Two of these supports stand on the front wall of a driverless carrier, one each side of its forward sensors. Each holds the sensor hood and props the bar that supports the deck's nose. Twenty a year.

Take x forward from the wall's face and z from the ground. The aluminium hood is 120 wide over its sides, runs from x 60 to 195, and its sides reach from z 394 to 452. On it stands a laser scanner, 103 across, with its axis at x 140 and its top at z 524; it looks out all round between z 471 and 509, and the sides must stay open to it. The nose bar lies from x 34 to 54 and z 770.5 to 820.5. As a pallet comes aboard, each may take 5.4 kN downward from the bar. It will meet brush and stones.

One flat plate can do both jobs, because hood and bar lie above each other on the same wall. I use 6 mm 5052, laser-cut and welded to wall, hood and bar.

The foot reaches x 160 and covers most of the hood's side. Above it the edge steps back to x 83, just behind the scanner, from z 470 to 535, so the beams pass to the side. Over the scanner the plate comes forward again to x 156 as a brow.

From there it narrows to a 54 mm column under the nose bar, with a tongue that runs up behind the bar to locate it. Where the bar rests it bears 5,400 / (20 x 6) = 45 MPa, and the wall weld keeps it from buckling. The foot has no hole. The hood's side would close it from behind, so it could take no hook or cable and would only let water in between the two plates.

CAD program (OpenSCAD, mm):

```openscad
// Nose cheek, drawn from the side: x forward with the wall's face at x 1262, y up from the ground, z through the plate.

$fn = 96;

ENTRY = 0.25; // gap between the tongue and the nose bar
HULL_X1 = 1262;
DECK_Z = 830;
PANEL_T = 10;
SILL_H = 50;
NOSE_Z = DECK_Z + 0.5; // the pallet steps down from roller to nose panel to deck
NOSE_SILL = NOSE_Z - PANEL_T;
NOSE_BAR_X = 1296;
NOSE_BAR_T = 20;
CHEEK_T = 6;
CHEEK_SIDE = [
    [HULL_X1, 376],
    [1422, 392, 6],
    [1422, 450, 6],
    [1345, 470, 10],
    [1345, 535, 10],
    [1418, 548, 6],
    [1418, 596, 6],
    [NOSE_BAR_X + NOSE_BAR_T, 625, 20],
    [NOSE_BAR_X + NOSE_BAR_T, NOSE_SILL - SILL_H],
    [NOSE_BAR_X - ENTRY, NOSE_SILL - SILL_H],
    [NOSE_BAR_X - ENTRY, NOSE_SILL],
    [HULL_X1, NOSE_SILL]
]; // its top props the nose bar

function xy(c) = [c[0], c[1]];
function unit(v) = v / norm(v);

// The arc of the given radius that rounds corner p between its neighbours.
function bend(before, p, after, radius) =
    let (
        back = unit(before - p),
        ahead = unit(after - p),
        half = acos(back * ahead) / 2,
        centre = p + unit(back + ahead) * radius / sin(half),
        start = p + back * radius / tan(half) - centre,
        from = atan2(start[1], start[0]),
        sweep = sign(cross(-back, ahead)) * (180 - 2 * half),
        steps = ceil(abs(sweep) * $fn / 360)
    )
    [for (i = [0 : steps])
        let (a = from + sweep * i / steps)
        centre + radius * [cos(a), sin(a)]];

// A face with corners [x, y] or [x, y, radius].
module outline(corners) {
    n = len(corners);
    polygon([
        for (k = [0 : n - 1])
            let (c = corners[k])
            each len(c) > 2
                ? bend(xy(corners[(k + n - 1) % n]), xy(c), xy(corners[(k + 1) % n]), c[2])
                : [c]
    ]);
}

linear_extrude(height = CHEEK_T)
    outline(CHEEK_SIDE);
```
